- Lid over the battery of a small drone, opened to change the pack; 200 a year.
- Datum: wing's root leading edge, y forward, z up from the wing's underside, mm.
- Neighbouring skins end at y = -43 and 196. The top line is z = 41 at y = -43 and falls 3.5 degrees forward. Body width there is 103 and 109.
- The side walls end 10 below the top line.
- M3 screws at (±39.5, -30) and (±28, 188) go into threaded seats 13 below the skin.
- Battery: y = 7 to 147, top z = 24. Straps reach z = 25 at y = 40 to 60 and 84 to 104; a finger loop reaches z = 29 at y = 62 to 82.
- A satellite receiver's face, 34 x 58, shows through at (-23, 8).
- Air at up to 40 m/s.

At 200 a year a mould for one lid is hard to pay for, and this lid has bosses, a rib and round shoulders. I print it in nylon powder, which also survives being dropped on the grass.

The shell is 1.6 mm thick. Its edges turn down 10 mm to meet the walls, with a 9.5 mm outer radius, and that makes the long sides stiff. Four 8 mm bosses reach down to the seats, so a tightened screw presses on a solid post and doesn't dish the skin.

The middle needs support between screws 218 mm apart. A 1.6 mm cross rib stands at y = 60, just ahead of the strap and behind the finger loop. In the middle it reaches only 5 mm below the top line, which leaves more than 4 mm above the strap. The receiver's opening is 34.4 x 58.4, 0.2 mm clear all round.

CAD program (CadQuery, mm):

```python
"""Nose cover."""

from math import radians, tan
import cadquery as cq

GLUE = 0.1  # a glue line
PLY = 3
WALL = 1.6  # printed shells
SIDES = (1, -1)  # right, left
M3_HOLE = 3.4
HALF_WIDTH, TAPER = 52, 0.7  # at y = 0; the sides close in toward the tail
TOP = 41
NOSE_SLOPE = 3.5
BOOM_SLOPE = 1
SHOULDER = 10
SEAM = 0.5
NOSE_Y = 196
CENTRE_Y = -43
HATCH_Y = -200
NUT_BLOCK = (22, 12, 12)
NOSE_SCREW_X = 28
NOSE_SCREW_Y = (-30, 188)
NOSE_BOSS = 13
PATCH_AT, PATCH = (-23, 8), (34, 58)  # the pale face of the satellite receiver


def half(y):
    """Half the fuselage's width."""
    return HALF_WIDTH + y * tan(radians(TAPER))


def top(y):
    """Height of the fuselage's back."""
    return TOP - max(y - CENTRE_Y, 0) * tan(radians(NOSE_SLOPE)) - max(HATCH_Y - y, 0) * tan(radians(BOOM_SLOPE))


NOSE_TOP = cq.Plane(cq.Location((0, CENTRE_Y, TOP), (-NOSE_SLOPE, 0, 0)) * cq.Location((0, -CENTRE_Y, 0)))
NOSE_REAR_SCREWS = [(s * (half(NOSE_SCREW_Y[0]) - 2 * PLY - GLUE - NUT_BLOCK[1] / 2), NOSE_SCREW_Y[0]) for s in SIDES]
NOSE_FRONT_SCREWS = [(s * NOSE_SCREW_X, NOSE_SCREW_Y[1]) for s in SIDES]


def nose_section(y, inset, drop):
    """Across the nose's back, with its round shoulders; drawn in x and z."""
    w, z = half(y) - inset, top(y) - inset
    r = SHOULDER - 0.5 - inset
    return (
        cq.Workplane("XZ", origin=(0, y, 0))
        .moveTo(w, z - drop)
        .lineTo(w, z - r)
        .tangentArcPoint((w - r, z), relative=False)
        .lineTo(r - w, z)
        .tangentArcPoint((-w, z - r), relative=False)
        .lineTo(-w, z - drop)
        .close()
        .val()
    )


rear, front = CENTRE_Y + SEAM, NOSE_Y - SEAM
cover = cq.Workplane(obj=cq.Solid.makeLoft([nose_section(y, 0, SHOULDER - 0.05) for y in (rear, front)], True))
for y0, y1 in ((rear - 1, 60), (60 + WALL, front + 1)):
    cover = cover.cut(cq.Workplane(obj=cq.Solid.makeLoft([nose_section(y, WALL, SHOULDER) for y in (y0, y1)], True)))

# the cross rib clears the battery's straps
cover = cover.cut(cq.Workplane("XY", origin=(0, 60, top(60) - 5)).rect(2 * half(60) - 14, 6).extrude(-SHOULDER))

screws = NOSE_REAR_SCREWS + NOSE_FRONT_SCREWS
bosses = cq.Workplane(NOSE_TOP).workplane(offset=-1).pushPoints(screws).circle(4).extrude(-(NOSE_BOSS - 1))
holes = cq.Workplane(NOSE_TOP).pushPoints(screws).circle(M3_HOLE / 2).extrude(2 * NOSE_BOSS, both=True)
patch = cq.Workplane(NOSE_TOP).center(*PATCH_AT).box(PATCH[0] + 0.4, PATCH[1] + 0.4, 8)

result = cover.union(bosses).cut(holes).cut(patch)
```
